Behind an incubator's chamber stands a removable sheet panel that hides the fan and coils. Four of these hold it off the back wall.
- Back wall: 0.8 mm stainless, foamed behind, so nothing may pierce it here.
- Panel: 0.8 mm, its rear face 139.2 mm in front of the wall.
- One M4 screw per bracket, driven from the chamber; nobody can hold a nut behind the panel.
- The panel's folded sides are 19 mm outside the screws: to the right of two of them, to the left of the other two.
- Load: 60 N downwards at the panel, from panel, fan and part of the shelves' load.
- Damp air, 4 to 60 °C; heater close by.
- 1,600 a year.

A stand-off 139 mm long that carries weight downwards wants its depth upright. The bracket is a channel of 0.8 mm 304 stainless, 50 mm tall, with its web on edge. At the wall, 60 × 139 = 8,340 N·mm acts on 0.8 × 50²/6 = 333 mm³, which is only 25 MPa.

The rear leg is welded flat to the liner, so the wall stays whole. The front leg has a 4.8 mm hole, and a closed weld nut goes behind it, because the screw is driven blind. The leg reaches 10 mm to one side of the hole and about 12 to the other, enough for the nut's 18 mm flange. One piece serves both sides: on the right its web stays 6 to 7 mm clear of the panel's fold, on the left its legs stay 9 mm clear.

It is laser cut and folded, with both legs turned the same way, so one side is open for the welding tools.

The part in OpenSCAD (millimetres):

```openscad
/* Duct bracket. Origin: the screw hole's centre, on the face that meets the panel.
   z runs back to the wall, x to the right and y down. */

$fn = 96;

LINER_T = 0.8;
BEND_R = 1;
CLEAR = 4.8;
DUCT_Y = 420;
WALL_Y = 560;
BRACKET_W = 50;

deep = WALL_Y - DUCT_Y - LINER_T;
t = LINER_T;
eps = 0.01;

// Rectangle from the origin, with both corners at the right rounded
module bend_profile(length, height, r) {
    hull() {
        square([length - r, height]);
        for (y = [r, height - r])
            translate([length - r, y]) circle(r);
    }
}

// Space between the flanges, with the inner bend radius
module inside() {
    translate([-eps, t])
        bend_profile(22 - t / 2 + eps, deep - 2 * t, BEND_R);
}

difference() {
    translate([-10, 0, 0])
        rotate([90, 0, 0])
            linear_extrude(BRACKET_W, center = true)
                difference() {
                    bend_profile(22 + t / 2, deep, BEND_R + t);
                    inside();
                }
    translate([0, 0, -eps]) cylinder(h = 2 + eps, d = CLEAR);
}
```
